Under the robot's deck a fan blows air through a closed duct with three 300 W halogen lamps and out through the back panel. A frame tube crosses just before the panel and leaves a gap in the duct. Bridge that gap, so that the hot air doesn't spread among the cables below the deck.

Datum: the back panel's inner face, the tube's underside and the duct's centre line.
- The tube is 40 mm square and runs across, from the panel to 40 mm in front of it.
- The duct ends 41 mm in front of the panel. It is 150 mm wide outside, of 2 mm sheet, and its floor's outer face lies 30 mm below the tube's underside. Its sides reach up to the deck, which lies on the tube and closes the duct from above.
- The panel has 18 slots, 4 x 26 mm at 8 mm pitch, centred on the duct, from 1 to 27 mm below the tube. It is fitted later and must come off again.

The chute carries only itself. Build rate: 60 a year.

The frame tube already forms a roof over the gap, so the chute needs only a floor and two sides. I fold it as a shallow U from 2 mm steel DC01 and weld its two upper edges to the tube's underside. It is powder-coated with the frame.

Outside it measures 150 x 30 mm, the same width and floor height as the duct, so the air meets no step at the floor or the sides. Inside, 146 x 28 mm gives about 4,090 mm², against 18 x 4 x 26 = 1,870 mm² in the panel's slots. The chute therefore doesn't throttle the fan. All the slots open inside its mouth.

It is 39 mm long. That leaves 1 mm to the duct, which is mounted separately with the deck, and 1 mm to the back panel, which can be fitted and removed without scraping. The gap at the duct is 282 mm long, as it runs on up the tube's front to the deck, and the one at the panel 202 mm. Together they open about 480 mm², against 1,870 mm² in the slots, so left open they would let about a fifth of the hot air escape below the deck. The joint to the duct is therefore closed from outside with heat-proof aluminium tape, along the floor and up both sides to the deck, once the deck is in and before the panel goes on. The tape is cut when the deck comes out. That leaves the gap at the panel, where about a tenth of the air would still escape. I close it with a lip of 0.5 mm silicone sheet, a strip of 207 x 14 mm, glued over 10 mm of its width round the outside of the chute's floor and sides and slit at the two corners. It goes on after the powder coating, and the welds stop 10 mm short of the chute's rear end to leave it room. The lip stands 4 mm out past the chute's end, and the panel bends it over as it goes on. It is too soft to push the panel off the tube, and it stays on the chute when the panel comes off. Bent either way, it reaches 3 mm and leaves the slots free. The model below is the folded steel alone, as the lip is a separate strip.

The model, in build123d:

```python
"""Exhaust chute.

X runs across, Y toward the back panel and Z up. The origin is the machine's:
the panel's inner face lies at Y = 285 (REAR), the tube's underside at Z = -50 (STACK_Z)
and the duct's centre line at X = 490 (WASH_X).
"""

from build123d import *

Z = (0, 0, 1)
SKIN = 2
SLAB = 10
TUBE = 40


def pm(size, middle=0):
    return middle - size, middle + size


REAR = 285
WASH_X = 490
DRYER_X = 75
DRYER_Z = -80
STACK_Z = -SLAB - TUBE


def xz(y):
    return Plane.XZ.offset(-y)


def prism(plane, points, depth, mode=Mode.ADD):
    """Extrudes an outline; a third number rounds its corner."""
    with BuildSketch(plane) as outline:
        Polygon(*[p[:2] for p in points], align=None)
        for u, v, r in [p for p in points if len(p) == 3]:
            fillet(outline.vertices().sort_by_distance((u, v))[0], r)
    extrude(outline.sketch, depth, dir=plane.z_dir, mode=mode)


def beside(points, gap, closed=False):
    """The line that runs at a distance to the left of the points."""
    p = [Vector(q) for q in points]
    left = [Vector(Z).cross(b - a).normalized() for a, b in zip(p, p[1:] + p[:closed])]
    pairs = zip(left[-1:] + left, left) if closed else zip(left[:1] + left, left + left[-1:])
    return [tuple(q + (a + b) * gap / (1 + a.dot(b)))[:2] for q, (a, b) in zip(p, pairs)]


def fold(plane, points, t, depth, r=None):
    """Extrudes bent sheet that lies to the left of the points; r is the inside radius."""
    near, far, r = list(points), beside(points, t), r or t
    for i in range(1, len(points) - 1):
        a, b, c = map(Vector, points[i - 1:i + 2])
        left = (b - a).cross(c - b).Z > 0
        near[i], far[i] = (*near[i], r + t * left), (*far[i], r + t * (not left))
    prism(plane, near + far[::-1], depth)


with BuildPart() as chute:  # the steel alone: a silicone lip is glued round its rear end after coating
    left, right = pm(DRYER_X, WASH_X)
    fold(xz(REAR - 1), [(left, STACK_Z), (left, DRYER_Z), (right, DRYER_Z), (right, STACK_Z)], SKIN, TUBE - 1)

result = chute.part
```
